- Innermost layer of a transformer coil: the winding is built up on it, and it insulates that winding from the earthed core.
- Datum: the leg's axis, level with the lower yoke; x right, y rearward, z up, in mm.
- Core leg: 85 x 120. The finished coil is lowered over it, then fixed by wedges 60 wide, picked from 5.6 to 7.1 thick, at front and rear.
- Upper yoke: z = 332.
- Winding: sheet conductor from z = 37 to 293. It lies tight on the tube's sides; at front and rear, 9.53 rods on the corners lift it off to leave air ducts.
- Coil blocks stand on both sides from x = ±47 outward, below z = 27 and above z = 303.
- Insulation must stand a 10 kV impulse. The winding may reach 180 °C, and the coil is varnished and baked.
- Each product has three coils: 6,000 a year.

Insulation that also serves as the coil's former is best made where the coil is made: aramid paper, wound on the same mandrel just before the conductor. It stands the winding's 180 °C and soaks up the varnish that later makes it rigid.

The bore is 87 x 132.7 mm. That leaves 1 mm on each side of the leg for lowering the coil, and 6.35 mm at front and rear for a wedge of middle size. The wall is 2 mm, so a 10 kV impulse puts 5 kV/mm across it, where aramid paper stands some 20. Outside, the tube is 91 mm wide and passes between the coil blocks with about 1.5 mm on each side.

At 320 mm it is longer than the winding, and stands 32 mm beyond the conductor at each end. Current creeping to the leg has to go round that edge. It still stays 5 mm or more from both yokes. Corners of 3 mm inside and 5 mm outside keep the paper from creasing.

The model, in FreeCAD:

```python
"""Coil tube. Drawn with its lower end at z = 0; in the coil's place that end is at z = 5, 5 mm above the lower yoke."""

import FreeCAD as App
import Part
from FreeCAD import Vector

LEG_W = 85
STACK = 120
WEDGE_T = 6.35
TUBE_PLAY, TUBE_R, TUBE_H = 1, 3, 320
TUBE_T = 2


def rounded_block(x, y, r, height):
    """A block centred on the z axis, with upright edges of radius r about (x, y) and its mirror images."""
    block = Part.makeBox(2 * (x + r), 2 * (y + r), height, Vector(-x - r, -y - r, 0))
    upright = [e for e in block.Edges if e.BoundBox.ZLength > height / 2]
    return block.makeFillet(r, upright)


x = LEG_W / 2 + TUBE_PLAY - TUBE_R
y = STACK / 2 + WEDGE_T - TUBE_R

outside = rounded_block(x, y, TUBE_R + TUBE_T, TUBE_H)
inside = rounded_block(x, y, TUBE_R, TUBE_H)

result = outside.cut(inside)
Part.show(result)
```
